- Cables rise through the hollow main axis of a robot. This part stands still between them and the turning gears, and also closes the inside of the gears' oil room.
- Datum: the floor of its seat in the base, a bore 120 mm wide and 22 mm deep. Below the floor, the cable hole is 108 mm wide.
- 136 to 210 mm above the datum, a gear with a 126 mm bore turns round it.
- 228 to 240 mm up, a lip seal for a 120 mm shaft runs on it, at no more than 100°/s. Its lip faces down, and at assembly this part enters it from below.
- Above the seal is a turning frame with a 128 mm hole, whose rim ends 255 mm up.
- Two cable bundles, 16 and 12 mm thick, twist by half a turn each way inside.
- No load beyond the seal's drag. Oil outside, dry inside.
- 1,000 a year.

With no load to carry, the part needs only a true outside for the seal and a smooth way for the cables. Mild steel is enough: at 100°/s the lip slides at about 0.1 m/s. Turning alone is not: it leaves a fine spiral, which carries oil past the lip in one sense of rotation. From 228 to 240 mm up, the outside must therefore be plunge-ground to Ra 0.2 to 0.8 µm.

The outside is 120 mm, which suits the seal and leaves 3 mm all round to the gear. The lowest 24 mm is 120.1 mm, for a press fit in the base; retaining compound there also keeps the oil in. The bore is 110 mm. The wall is thus 5 mm, and the passage is no narrower than the hole below it.

At 254 mm long, the sleeve stands 14 mm above the seal and keeps the cables off the lip, yet ends 1 mm below the frame's rim. The bore's ends have 1.5 mm chamfers, so that the twisting bundles meet no sharp edge.

For the seal, such a chamfer outside the top end would be too short and too steep. That end goes in against the lip and could fold it over: a 120 mm shaft needs a lead-in of 15 to 30° down to about 114.5 mm, but a 1.5 mm chamfer at 45° ends at 117 mm. The top 8 mm of the outside is therefore a taper from 120 to 114.5 mm, which is 19° a side and starts 6 mm above the seal. With the bore's chamfer, it leaves a rim only 0.75 mm wide, which carries nothing.

CAD program (build123d, mm):

```python
"""Cable sleeve."""

from collections import namedtuple
from math import acos, sin, tan
from build123d import *

HERE = Location()
Round = namedtuple("Round", "outside inside edge", defaults=[(), 0.8])  # steps of (diameter, length[, end diameter]) from z = 0


def outline(corners):
    """A face through corners (x, y) or (x, y, radius)."""
    turns = []
    for a, b, c in zip([corners[-1], *corners], corners, [*corners[1:], corners[0]]):
        p = Vector(*b[:2])
        u, v = (Vector(*a[:2]) - p).normalized(), (Vector(*c[:2]) - p).normalized()
        half = acos(u.dot(v)) / 2
        turns.append([p + u * (b[2] / tan(half)), p + (u + v).normalized() * (b[2] / sin(half) - b[2]), p + v * (b[2] / tan(half))] if len(b) > 2 else [p])
    return closed(turns)


def closed(turns):
    edges = []
    for turn, following in zip(turns, [*turns[1:], turns[0]]):
        edges += [Edge.make_three_point_arc(*turn)] if len(turn) > 1 else []
        edges.append(Edge.make_line(turn[-1], following[0]))
    return Face(Wire(edges))


def turned(corners, place=HERE, mode=Mode.ADD, arc=360):
    """Revolves a half section (r, z[, radius]) about the place's Z axis."""
    revolve(place * (Plane.XZ * outline(corners)), place.z_axis, arc, mode=mode)


def contour(steps, edge, inside=False):
    """One side of a turned piece's half section as (r, z), with every outer corner chamfered."""
    out, z, into = [], 0, 1 if inside else -1
    for k, (d, length, *cone) in enumerate(steps):
        r0, r1 = d / 2, (cone[0] if cone else d) / 2
        drop0 = into * ((steps[k - 1][2] if len(steps[k - 1]) > 2 else steps[k - 1][0]) / 2 - r0) if k else 2 * edge
        drop1 = into * (steps[k + 1][0] / 2 - r1) if k + 1 < len(steps) else 2 * edge
        c0, c1 = (max(min(edge, drop / 2), 0) * bool(d and not cone) for drop in (drop0, drop1))
        out += [(r0 + into * c0, z), (r0, z + c0), (r1, z + length - c1), (r1 + into * c1, z + length)]
        z += length
    return list(dict.fromkeys(out))


def length_of(shape):
    return sum(step[1] for step in shape.outside)


def half_section(shape):
    return contour(shape.outside, shape.edge) + contour(shape.inside or [(0, length_of(shape))], shape.edge, True)[::-1]


def lathe(shape):
    turned(half_section(shape))


CABLE_SLEEVE = Round([(120.1, 24), (120, 222), (120, 8, 114.5)], [(110, 254)], 1.5)  # its top tapers, to enter the seal against the lip
shape = CABLE_SLEEVE

with BuildPart() as part:
    lathe(shape)

result = part.part
```
